An air valve works inside a wooden wind chest, in a blind chamber that is bored from the chest's back. Once valve and spring are in, the bore has to be closed.

The bore is 4.5 mm in diameter, in maple. With the valve open, the back of its disc lies 3.1 mm inside the chest's rear face. A coil spring of 2.4 mm outside diameter stands between that disc and the closure, needs at least 1.5 mm of length, and pushes on the closure with up to 0.2 N. The air inside has a pressure of 0.8 kPa.

The closure must be airtight, give the spring a flat, hard seat and not stand out at the back. It is opened only if the valve needs a new pad, perhaps once in decades. 300 a year, indoors.

The forces are tiny: 0.2 N from the spring and 0.01 N from the air. A plain disc glued into the bore holds them, and a thread in maple would only leak.

I turn it from free-cutting brass, 4.45 mm in diameter. That leaves 0.05 mm in the bore, so a film of glue 0.025 mm thick all round, which is also the seal. The glue is shellac: a warm iron on the brass softens it, and the valve, pressed back by its rod, then pushes the plug out when a new pad is due.

It is 1.2 mm thick. Between its chamfers the glued edge then has π × 4.45 × 1 = 14 mm², and the disc can't tilt much as it goes in. Set flush with the chest's back, it leaves 1.9 mm for the spring. Both faces are flat, with a 0.1 mm chamfer, so it goes in either way round. Brass doesn't swell or wear under the wire's end as wood would.

The part in build123d (millimetres):

```python
"""Valve plug."""

import math
from build123d import *

SEAM = 0.05
VALVE_ROOM = 4.5
PLUG_T = 1.2


def rounded(points, radii, closed):
    """Lines through the points, with a tangent arc at each corner that has a radius."""
    count, ways = len(points), [(b - a).normalized() for a, b in zip(points, points[1:] + points[:1])]
    turns = [math.radians(ways[k - 1].get_angle(ways[k])) if radii[k] and (closed or 0 < k < count - 1) else 0 for k in range(count)]
    wanted = [r * math.tan(turn / 2) for r, turn in zip(radii, turns)]
    edges, ends = [], []
    for k, point in enumerate(points):
        sides = [((points[j] - point).length, wanted[j]) for j in (k - 1, (k + 1) % count)]
        reach = min(wanted[k], *(max(length / 2, length - other) for length, other in sides))
        ends.append((point - ways[k - 1] * reach, point + ways[k] * reach))
    for k in range(count):
        (a, b), following = ends[k], ends[(k + 1) % count][0]
        if (b - a).length > 1e-4:
            edges.append(Edge.make_tangent_arc(a, ways[k - 1], b))
        if (following - b).length > 1e-4 and (closed or k < count - 1):
            edges.append(Edge.make_line(b, following))
    return Wire(edges)


def upward(face):
    return face if face.normal_at().Z > 0 else -face


def outline(points, origin=(0, 0)):
    """A face from corners (x, y) and rounded corners (x, y, radius), seen from origin."""
    return upward(Face(rounded([Vector(p[0] - origin[0], p[1] - origin[1]) for p in points], [p[2] if len(p) > 2 else 0 for p in points], True)))


def stepped(start, rows, bore=0, chamfer=0.1, dome=0):
    """The half section of a turned piece from its rows (diameter, z at which it ends); dome is a radius in place of the last chamfer."""
    points, z = [], start
    for d, end in rows:
        points += [(d / 2, z), (d / 2, end)]
        z = end
    (first, _), (last, _) = points[0], points[-1]
    end = [(last, z, dome)] if dome else [(last, z - chamfer), (last - chamfer, z)]
    return outline([(bore / 2, start), (first - chamfer, start), (first, start + chamfer), *points[1:-1], *end, (bore / 2, z)])


start = 0
rows = [(VALVE_ROOM - SEAM, PLUG_T)]
bore = 0
chamfer = 0.1
dome = 0

with BuildPart() as part:
    with BuildSketch(Plane.XZ):
        add(stepped(start, rows, bore, chamfer, dome))
    revolve(axis=Axis.Z)

result = part.part
```
